- Carries the left fingertip of a hand-held gripper and keeps it parallel to the right one.
- Datum: inner pivot axis at mid-height; outward is left. Sizes in mm.
- Two link forks, 14 high inside, with 4 mm shoulder screws: one at the datum, one 16 outward and 17.5 rearward. The link ends are 12 wide and open 12 behind each screw. From the screws the links run rearward, 44 degrees inward with the jaws open and 9 degrees outward with them shut.
- Fingertip shell: 33 x 24, seated on a plane 17.5 outward, facing inward, centred 30.8 forward. Four 2.2 mm tapping screws, 15 x 15 apart, enter it from outside.
- Camera head at the shell's centre: 8.6 square, reaching 4 behind that plane.
- LED board: 4 in front of the plane, 2.4 mm holes 25 x 14 apart.
- A 6 mm ribbon and two thin wires leave upward.
- Grip up to 50 N on the pad.
- Indoors; 50 a year.

Two pivots and a sensor seat have to keep their places on one piece, so I print it whole in PLA and ream both pivot bores to 4.05 mm in one jig. Fine 0.1 mm layers are needed for the four stepped pins that carry the LED board. They are 3.2 mm thick up to the board and 2 mm through its holes.

The lug is 13.5 mm high, which leaves 0.25 mm on each side in the forks. In front of it stands a cradle of 33 x 24 x 7 mm, as large as the shell it backs. A ramp on the underside widens the lug towards the taller cradle.

A pocket 9 mm square and 4 mm deep takes the camera head, and a notch above it lets ribbon and wires out behind the shell. The shell's screws are sunk 4.2 mm into the back of the cradle, where a screwdriver reaches them with the finger in place.

The model, in FreeCAD:

```python
"""Finger holder left."""

import math

import FreeCAD as App
import Part
from FreeCAD import Vector

SIDES = (1, -1)  # right, left
PLAY = 0.3  # between printed faces that pass each other
RUN = 0.05  # across a reamed bore and its screw's shoulder
LEAD_IN = 0.4
INNER = (16.5, 0)
OUTER = (32.5, 17.5)
PAIR = (OUTER[0] - INNER[0], OUTER[1] - INNER[1])  # short side of the parallelogram
LINK_W = 12
SMALL_D = 4
SMALL_BORE = SMALL_D + RUN
TAP_HOLE = 2.4
TAP_SINK = 4.6
LUG_H, LUG_FRONT, LUG_SIDE, BRIDGE_REAR, BRIDGE_KNEE = 13.5, -14, 13.5, -5.5, -10.5
CRADLE_FACE, CRADLE_T, CRADLE_R = 17.5, 7, 1.8
SENSOR_L, SENSOR_H, SENSOR_R = 33, 24, 2
SENSOR_Y = LUG_FRONT - PLAY - SENSOR_L / 2
EYELET, EYELET_DEPTH, WIRE_NOTCH = 9, 4, (6.5, 2.4)  # pocket of the tactile camera, way of its ribbon
PINS, STAND_D, STAND_H, TIP_D = (25, 14), 3.2, 4, 2
SHELL_SCREWS, SHELL_SINK = (15, 15), 4.2

XY = App.Placement()
XZ = App.Placement(Vector(0, 0, 0), App.Rotation(Vector(1, 0, 0), 90))
YZ = App.Placement(Vector(0, 0, 0), App.Rotation(Vector(0, 1, 0), Vector(0, 0, 1), Vector(1, 0, 0), "ZXY"))


def corners(pattern):
    return [(s * pattern[0] / 2, t * pattern[1] / 2) for t in SIDES for s in SIDES]


def outline(*points):
    """A polygon; a third number rounds that corner."""
    flat = [Vector(p[0], p[1], 0) for p in points]
    count = len(points)
    turns = []
    for i, p in enumerate(points):
        corner = flat[i]
        if len(p) < 3:
            turns.append((corner,))
            continue
        radius = p[2]
        before = (flat[i - 1] - corner).normalize()
        after = (flat[(i + 1) % count] - corner).normalize()
        half = before.getAngle(after) / 2
        reach = radius / math.tan(half)
        inward = (before + after).normalize()
        middle = corner + inward * (radius / math.sin(half) - radius)
        turns.append((corner + before * reach, middle, corner + after * reach))
    edges = []
    for i, turn in enumerate(turns):
        if len(turn) == 3:
            edges.append(Part.Arc(*turn).toShape())
        edges.append(Part.LineSegment(turn[-1], turns[(i + 1) % count][0]).toShape())
    return Part.Face(Part.Wire(edges))


def prism(profile, z, plane=XY):
    """A profile extruded between two heights."""
    solid = profile.translated(Vector(0, 0, min(z))).extrude(Vector(0, 0, abs(z[1] - z[0])))
    return solid.transformed(plane.toMatrix())


def block(x, y, z):
    """A box between two values on each axis."""
    return Part.makeBox(x[1] - x[0], y[1] - y[0], z[1] - z[0], Vector(x[0], y[0], z[0]))


def about(middle, size):
    return middle - size / 2, middle + size / 2


def rounds(places, d, z, plane=XY):
    """Bosses or bores between two heights."""
    return [Part.makeCylinder(d / 2, abs(z[1] - z[0]), Vector(p[0], p[1], min(z))).transformed(plane.toMatrix())
            for p in places]


def lead_in(places, d, z):
    """The chamfer on a bore's upper mouth."""
    return [Part.makeCone(d / 2, d / 2 + LEAD_IN, LEAD_IN, Vector(p[0], p[1], z - LEAD_IN)) for p in places]


def slab(size, radius, z, plane=XY):
    """A rounded rectangle between two heights."""
    x, y = size[0] / 2, size[1] / 2
    return prism(outline((-x, -y, radius), (x, -y, radius), (x, y, radius), (-x, y, radius)), z, plane)


def sensor_plane(side):
    """On the cradle's face: z toward the other finger, y up."""
    turn = App.Rotation(Vector(0, -side, 0), Vector(0, 0, 1), Vector(-side, 0, 0), "ZXY")
    return App.Placement(Vector(side * CRADLE_FACE, SENSOR_Y, 0), turn)


def finger_holder(ramp):
    """The right holder, with the ramp behind its cradle on top (1) or underneath (-1)."""
    r, back, face = LINK_W / 2, CRADLE_FACE + CRADLE_T, sensor_plane(1)
    profile = outline((-r, 0), (-r, LUG_FRONT), (CRADLE_FACE, LUG_FRONT), (CRADLE_FACE, LUG_FRONT - 2), (back, LUG_FRONT - 2), (back, BRIDGE_KNEE), (CRADLE_FACE, BRIDGE_REAR),
                      (LUG_SIDE, BRIDGE_REAR), (LUG_SIDE, 2, 6), (PAIR[0] + 5, PAIR[1] - 3.3), PAIR, (PAIR[0] - 5.5, PAIR[1] - 2), (PAIR[0] - 5.5, 12, 3), (4.5, 5, 3), (0, r - 0.1))
    lug = prism(profile, about(0, LUG_H))
    lug = lug.multiFuse(rounds([(0, 0), PAIR], LINK_W, about(0, LUG_H))).removeSplitter()

    low, high = ramp * LUG_H / 2, ramp * (SENSOR_H / 2 - SENSOR_R)
    slope = prism(profile, (0, high))
    slope = slope.common(prism(outline((LUG_FRONT - 2, 0), (BRIDGE_REAR, 0), (BRIDGE_REAR, low), (LUG_FRONT, high), (LUG_FRONT - 2, high)), (-back, back), YZ))
    slope = slope.common(prism(outline((LUG_SIDE, 0), (back, 0), (back, high), (CRADLE_FACE, high), (LUG_SIDE, low)), (-back, back), XZ))

    part = slab((SENSOR_L, SENSOR_H), SENSOR_R, (-CRADLE_T, 0), face)
    part = part.makeFillet(CRADLE_R, [e for e in part.Edges if e.CenterOfMass.x > back - 0.01])
    part = part.fuse(lug).removeSplitter()
    part = part.fuse(slope).removeSplitter()

    pins = rounds(corners(PINS), STAND_D, (0, STAND_H), face)
    pins += rounds(corners(PINS), TIP_D, (STAND_H, STAND_H + 1.6), face)
    part = part.multiFuse(pins).removeSplitter()

    cuts = [slab((EYELET, EYELET), 0.5, (-EYELET_DEPTH, 0), face)]
    cuts.append(block((CRADLE_FACE, CRADLE_FACE + WIRE_NOTCH[1]), about(SENSOR_Y, WIRE_NOTCH[0]), (0, SENSOR_H)))
    cuts += rounds(corners(SHELL_SCREWS), TAP_HOLE, (-CRADLE_T, 0), face)
    cuts += rounds(corners(SHELL_SCREWS), TAP_SINK, (-CRADLE_T, SHELL_SINK - CRADLE_T), face)
    cuts += rounds([(0, 0), PAIR], SMALL_BORE, about(0, LUG_H))
    cuts += lead_in([(0, 0), PAIR], SMALL_BORE, LUG_H / 2)
    return part.cut(cuts).removeSplitter()


right = finger_holder(ramp=-1)

result = right.mirror(Vector(0, 0, 0), Vector(1, 0, 0))
Part.show(result)
```
